This floor plate ties a driverless 600 kg carrier together, 24 mm above a warehouse floor; 200 are needed yearly. From its centre, x rearwards, in mm: 12 mm rails stand at y ±131 and post spigots Ø20 at (255,±178); pivot blocks at (170,±229) and, turned 90°, (−335,0), each have four M6 screws on 36×32 and two Ø8 dowels 40 apart lengthwise; M5 body feet at (−205/−100/215,±262) and (±392,±60); M5 electrics at (−372,±55/±90), (−264,±55/±113), (236/288,±146), (84,−149/−211). Casters sweep R58 round (±335,±200), the rear ones 3 further forward; drive units dip through at x −91 to 46, y ±143 to ±242, beside 125×40 wheels at (0,±264); a belt round (108,0), (−54,±94) and (−155,0) is serviced from below, through a cover with M4 screws at (111,±42), (−3,±108), (−106,±99), (−192,±53). The body wall outside is 812×552, R58; plate and rails carry 650 N m.

The plate must join everything in one plane and still let wheels, casters and belt through. I choose 8 mm S355, laser-cut, because it welds to the rails and gives full threads for M6 and M5 without inserts. Its outline follows the body wall: 812 × 552 mm, R58.

The caster wells are 124 mm across, about 4 mm clear of the sweep. The rear pair are slots 3 mm longer, for the forward swing. Each drive bay runs from x = −100 to 54 and starts at y = 141, with R15 inner corners; beyond y = 237 it becomes a 140 mm gap for the wheel. The belt opening follows the pulleys at R31 and widens to R56 at the front one.

Only 9 mm of plate remains between a caster well and the end edge, so the load path is the rails, not the rim. The six dowel holes are reamed after welding, because they set the wheels' alignment. The spigot holes are 20.3 mm, for welding.

The model, in build123d:

```python
"""Base plate."""

from math import cos, radians, sin
from build123d import *

WIDTH = 600
SIDES = (-1, 1)  # left, right
CORNERS = [(1, 1), (-1, 1), (-1, -1), (1, -1)]
BODY_X = 406
BODY_Y = 276
BODY_R = 58
TAB_HOLE = 14
TABS = [(x, s * BODY_Y, 90 * s) for s in SIDES for x in (-205, -100, 215)] + [(a * BODY_X, b * 60, 90 - 90 * a) for a, b in CORNERS]
TAB_SCREWS = [(x - TAB_HOLE * cos(radians(a)), y - TAB_HOLE * sin(radians(a))) for x, y, a in TABS]
ARCH_R = 70
THIRDS = (0, 120, 240)
BASE_T = 8
DRIVE_BAY, BAY_R, WHEEL_BAY_Y, CASTER_WELL = (-100, 54, 141), 15, 237, 124  # a reducer swings to the rear of its bay as its wheel drops
WELL_SWING = 3  # the rear wells are longer to the front, where a caster swings as it drops
ROCKER_Y = 229
CASTER_X = 335
CASTER_Y = 200
STOP_X = CASTER_X - 80
STOP_Y = 178
STOP_SPIGOT_D = 20
WELD_PLAY = 0.3
BLOCK_SCREWS, BLOCK_DOWEL, BLOCK_DOWEL_PITCH = (36, 32), (8, 16), 40  # two dowels set the wheels' toe and take the thrust
SIDE_BLOCK_X = 170
JACK_R = 108
LIFT_MOTOR_X = -155.4  # the belt wraps each pulley by 72 degrees or more: six teeth
HATCH_R = 31
HATCH_EYE = 56
HATCH_SCREWS = [(x, s * y) for s in SIDES for x, y in ((111, 42), (-3, 108), (-106, 99), (-192, 53))]
CHOPPER_AT = (84, -180)
CHOPPER_HOLES = 62
COUPLER_X = 262
COUPLER_POSTS = (52, 146)
TRAY_AT = (-318, 103)
TRAY_POSTS = [(-54, -48), (-54, -13), (54, -48), (54, 10)]
CUT = Mode.SUBTRACT


def polar(r, angle, centre=(0, 0)):
    return centre[0] + r * cos(radians(angle)), centre[1] + r * sin(radians(angle))


def circle(pcd, count, start=0, centre=(0, 0)):
    return [polar(pcd / 2, start + 360 * k / count, centre) for k in range(count)]


def grid(along, across, centre=(0, 0)):
    return [(centre[0] + a * along / 2, centre[1] + b * across / 2) for a, b in CORNERS]


JACKS = [polar(JACK_R, a) for a in THIRDS]
SIDE_FIXINGS, CROSS_FIXINGS = [p for s in SIDES for p in grid(*BLOCK_SCREWS, (SIDE_BLOCK_X, s * ROCKER_Y))], grid(*BLOCK_SCREWS[::-1], (-CASTER_X, 0))
BLOCK_FIXINGS = SIDE_FIXINGS + CROSS_FIXINGS
BLOCK_DOWELS = [p for s in SIDES for p in circle(BLOCK_DOWEL_PITCH, 2, 0, (SIDE_BLOCK_X, s * ROCKER_Y))] + circle(BLOCK_DOWEL_PITCH, 2, 90, (-CASTER_X, 0))
CHOPPER_SCREWS = circle(CHOPPER_HOLES, 2, 90, CHOPPER_AT)
COUPLER_SCREWS = [(COUPLER_X + a * COUPLER_POSTS[0] / 2, s * COUPLER_POSTS[1]) for s in SIDES for a in SIDES]
POSTS = [(TRAY_AT[0] + x, s * (TRAY_AT[1] + y)) for s in SIDES for x, y in TRAY_POSTS]
CASTERS = [(a * CASTER_X, s * CASTER_Y) for a in (1, -1) for s in SIDES]
STOP_POSTS = [(STOP_X, s * STOP_Y) for s in SIDES]


def disc(d, z0, z1, spots=((0, 0),), mode=Mode.ADD):
    with Locations(*[(x, y, (z0 + z1) / 2) for x, y in spots]):
        Cylinder(d / 2, z1 - z0, mode=mode)


def belt_plan(grow):
    """The outline that runs round the four pulleys' centres."""
    with BuildSketch() as outline:
        Polygon(JACKS[0], JACKS[1], (LIFT_MOTOR_X, 0), JACKS[2], align=None)
        offset(amount=grow)
    return outline.sketch


def hatch_plan(lap):
    with BuildSketch() as outline:
        add(belt_plan(HATCH_R + lap))
        with Locations((LIFT_MOTOR_X, 0)):
            Circle(HATCH_EYE + lap)
    return outline.sketch


BASE_TAPS = TAB_SCREWS + POSTS + COUPLER_SCREWS + CHOPPER_SCREWS

with BuildPart() as part:
    with BuildSketch() as blank:
        RectangleRounded(2 * BODY_X, 2 * BODY_Y, BODY_R)
        front, rear, inner = DRIVE_BAY
        for s in SIDES:
            bay = [(front, inner), (rear, inner), (rear, WHEEL_BAY_Y), (ARCH_R, WHEEL_BAY_Y), (ARCH_R, WIDTH), (-ARCH_R, WIDTH), (-ARCH_R, WHEEL_BAY_Y), (front, WHEEL_BAY_Y)]
            Polygon(*[(x, s * y) for x, y in bay][::s], align=None, mode=CUT)
        fillet(blank.vertices().filter_by_position(Axis.Y, -inner - 1, inner + 1), BAY_R)
        with Locations(*[(x - WELL_SWING / 2, y) for x, y in CASTERS[:2]]):
            SlotCenterToCenter(WELL_SWING, CASTER_WELL, mode=CUT)
        with Locations(*CASTERS[2:]):
            Circle(CASTER_WELL / 2, mode=CUT)
        add(hatch_plan(0), mode=CUT)
    extrude(amount=BASE_T)
    disc(STOP_SPIGOT_D + WELD_PLAY, 0, BASE_T, STOP_POSTS, CUT)
    disc(6, 0, BASE_T, BLOCK_FIXINGS, CUT)
    disc(BLOCK_DOWEL[0], 0, BASE_T, BLOCK_DOWELS, CUT)
    disc(5, 0, BASE_T, BASE_TAPS, CUT)
    disc(4, 0, BASE_T, HATCH_SCREWS, CUT)

result = part.part
```
